- Idle gear between a small servomotor and the reducer that tilts a robot's wrist.
- The three gear centres lie in one line: 94 mm to the motor's pinion (17 teeth, 16 mm wide) and 157 mm to the reducer's wheel (80 teeth, 14 mm wide). Module 2, 20°.
- Turns on a ball bearing 12 × 32 × 10 on a fixed 12 mm pin.
- Datum: the face on which the bearing's inner ring rests. It is the end of a 20 mm boss, which widens to 30 mm from 4 mm below that face.
- The reducer's wheel runs from this face outward; the pinion starts 1 mm below it and ends 15 mm out. A cover lies 23 mm out.
- Motor torque: 15 N m peak, reversing. Idler speed: up to 650 rpm, in grease.
- Yearly number: 150.

Both centre distances give 77 teeth. Peak tooth force is 15 / 0.017 = 880 N. The two meshes push the same way, so the bearing carries about 1.8 kN.

Against the small pinion the flanks see roughly 700 MPa, and they are loaded on both sides. The gear is turned and hobbed from 16MnCr5, case-hardened, and ground in the bore. Its 14 mm width matches the wheel.

The bearing must stay put without a second screw. A hub stands 2 mm past the gear's face with a 27 mm bore, which leaves a 2.5 mm shoulder for the outer ring. The ring then lies wholly inside the gear. A circlip groove at 10 mm holds its other side, with 2.7 mm of metal beyond. The 27 mm bore also clears the 20 mm boss.

Six 25 mm holes on a 95 mm circle take out about 0.3 kg. They leave 14.5 mm under the tooth roots, seven modules, so the rim stays stiff.

The model, in CadQuery:

```python
"""Wrist idler."""

import math
import cadquery as cq

LEAD_IN = 0.5
HOUSED = 0.02
BACKLASH = 0.12  # taken off each gear's teeth: a mesh has twice as much before it is hardened

MODULE_5 = 2
IDLER_5 = 77
GEAR_5_W = 14
BEARING_BORE, BEARING_W = 32, 10  # 6201
GROOVE_DIAMETER, GROOVE_W = 33.7, 1.3  # DIN 472


def polar(radius, angle):
    return (radius * math.cos(math.radians(angle)), radius * math.sin(math.radians(angle)))


def gear_outline(module, teeth):
    """20 degree involute teeth; a gap lies on +x."""
    angle, pitch = math.radians(20), module * teeth / 2
    foot, tip = math.hypot(pitch - module, module / math.tan(angle)), pitch + module
    root, waist = pitch - 1.25 * module, 0.55 * foot + 0.45 * tip

    def flank(radius, gap, side):
        roll = math.acos(min(pitch * math.cos(angle) / radius, 1))
        half_gap = (math.pi * module / 4 + BACKLASH / 2) / pitch + math.tan(roll) - roll - math.tan(angle) + angle
        return polar(radius, 360 * gap / teeth + side * math.degrees(half_gap))

    def rounding(share, out, gap, side):
        """A point between the root's flat and the flank's foot, as the hob's rounded tip leaves it."""
        radius = root + share * (foot - root)
        width = 0.27 * module + out * (flank(foot, 0, 1)[1] - 0.27 * module)
        return polar(radius, 360 * gap / teeth + side * math.degrees(width / radius))

    def arc(*points):
        return cq.Edge.makeThreePointArc(*[cq.Vector(*p) for p in points])

    def line(*points):
        return cq.Edge.makeLine(*[cq.Vector(*p) for p in points])

    edges = []
    for k in range(teeth):
        edges += [
            arc(flank(foot, k, -1), rounding(0.3, 0.66, k, -1), rounding(0, 0, k, -1)),
            line(rounding(0, 0, k, -1), rounding(0, 0, k, 1)),
            arc(rounding(0, 0, k, 1), rounding(0.3, 0.66, k, 1), flank(foot, k, 1)),
            arc(*[flank(r, k, 1) for r in (foot, waist, tip)]),
            line(flank(tip, k, 1), flank(tip, k + 1, -1)),
            arc(*[flank(r, k + 1, -1) for r in (tip, waist, foot)]),
        ]
    return cq.Wire.assembleEdges(edges)


# A turned blank along z, in (radius, level)
tip_radius = MODULE_5 * (IDLER_5 + 2) / 2
seat_radius = (BEARING_BORE - HOUSED) / 2
blank = (
    cq.Workplane("XZ")
    .polyline([
        (20 - LEAD_IN, -2),
        (20, -2 + LEAD_IN),
        (20, 0),
        (tip_radius - LEAD_IN, 0),
        (tip_radius, LEAD_IN),
        (tip_radius, GEAR_5_W - LEAD_IN),
        (tip_radius - LEAD_IN, GEAR_5_W),
        (seat_radius + LEAD_IN, GEAR_5_W),
        (seat_radius, GEAR_5_W - LEAD_IN),
        (seat_radius, 0),
        (13.5 + LEAD_IN, 0),
        (13.5, -LEAD_IN),
        (13.5, -2 + LEAD_IN),
        (13.5 + LEAD_IN, -2),
    ])
    .close()
    .revolve(360, (0, 0), (0, 1))
)

circlip_groove = (
    cq.Workplane("XY", origin=(0, 0, BEARING_W))
    .circle(GROOVE_DIAMETER / 2)
    .extrude(GROOVE_W)
)

holes = cq.Workplane("XY").polarArray(95 / 2, 0, 360, 6).circle(25 / 2).extrude(GEAR_5_W)

gear = cq.Workplane("XY").add(gear_outline(MODULE_5, IDLER_5)).toPending().extrude(GEAR_5_W)
gaps = cq.Workplane("XY").circle(MODULE_5 * (IDLER_5 + 4) / 2).extrude(GEAR_5_W).cut(gear)

result = blank.cut(circlip_groove).cut(holes).cut(gaps)
```
